Between the two moving arms of a lift, this cover closes the middle of a machine's front and holds two head cables, 5 and 3 mm thick, where their hanging loops begin; 150 are needed a year, indoors, wiped with 70% ethanol. With x from the middle, y toward the back and z from the bench, it is fixed to an upright whose front face is at y 106, with M3 threads at x ±45, z 185, 245 and 305, and its face should lie just behind a front panel at y 79 whose opening begins at z 158. The arms' inner faces run at x ±55, the moving head reaches back to y 46, a hood hides everything above z 363, and the cables must be held at x -44 and -36, y 62, z 375, and go in with their plugs already fitted.

A hollow box with a cable holder growing out of it suits printing: PA12, painted, with no tool for 150 a year.

The box is 74 mm wide, with 3 mm walls and an open back. It stands 26.5 mm off the upright, which puts its face 0.5 mm behind the panel's. It starts 0.8 mm above the opening's lower edge and ends at z 375, where the hood hides its top.

Flanges 6 mm thick widen the foot to 104 mm and leave 3 mm to each arm. The M3 heads sit in 7.5 mm recesses with 2.5 mm of plastic under them, out of the arms' way.

At the top a lug 5 mm thick reaches forward to y 55, 9 mm short of the head. It has an eye of each cable's size, open to the front through a slot of 0.7 times the diameter. The cable snaps in sideways and stays there, and its plug never has to pass the eye.

CAD program (CadQuery, mm):

```python
"""Spine cover, lying on its back: x is from the machine's middle, y is the height over the bench, and z runs forward from the upright's front face.

Names that end in _Y and _Z keep the brief's axes.
"""

import cadquery as cq

WALL = 3
COLUMN_Y = 99
TRIM_H = 22
PLAY = 0.4
PANEL_H = TRIM_H - 2
WINDOW_Z = 158
SPINE_W, SPINE_FLANGE_W, SPINE_FLANGE, SPINE_TOP_Z = 37, 52, 6, 375
EYES = {-44: 5, -36: 3}
EYE_Y = 62
EYE_T = 5
UPRIGHT_Y = 106
ON = (True, True, False)

SCREW_GRIP, SCREW_CLEARANCE, SCREW_HEAD = 2.5, 3.4, 7.5
SPINE_SCREWS = [(x, y) for x in (-45, 45) for y in (185, 245, 305)]


height, foot = UPRIGHT_Y - COLUMN_Y + PANEL_H - 0.5, WINDOW_Z + 2 * PLAY
length = SPINE_TOP_Z - foot
base = cq.Workplane("XY", origin=(0, (foot + SPINE_TOP_Z) / 2, 0))

part = (
    base.box(2 * SPINE_FLANGE_W, length, SPINE_FLANGE, centered=ON)
    .union(base.box(2 * SPINE_W, length, height, centered=ON))
    .cut(base.box(2 * (SPINE_W - WALL), length - 2 * WALL, height - WALL, centered=ON))
)

part = part.union(
    cq.Workplane("XY", origin=(max(EYES), SPINE_TOP_Z - EYE_T / 2, height - 1))
    .box(28, EYE_T, UPRIGHT_Y - EYE_Y + 8 - height, centered=ON)
)

for x, d in EYES.items():  # the cables snap in from the front, with their plugs on
    eye = cq.Workplane("XZ", origin=(x, SPINE_TOP_Z, UPRIGHT_Y - EYE_Y))
    part = part.cut(eye.circle(d / 2).extrude(EYE_T))
    part = part.cut(eye.center(0, 4).rect(0.7 * d, 8).extrude(EYE_T))

part = (
    part.copyWorkplane(cq.Workplane("XY", origin=(0, 0, SPINE_FLANGE)))
    .pushPoints(SPINE_SCREWS)
    .cboreHole(SCREW_CLEARANCE, SCREW_HEAD, SPINE_FLANGE - SCREW_GRIP)
)

result = part
```
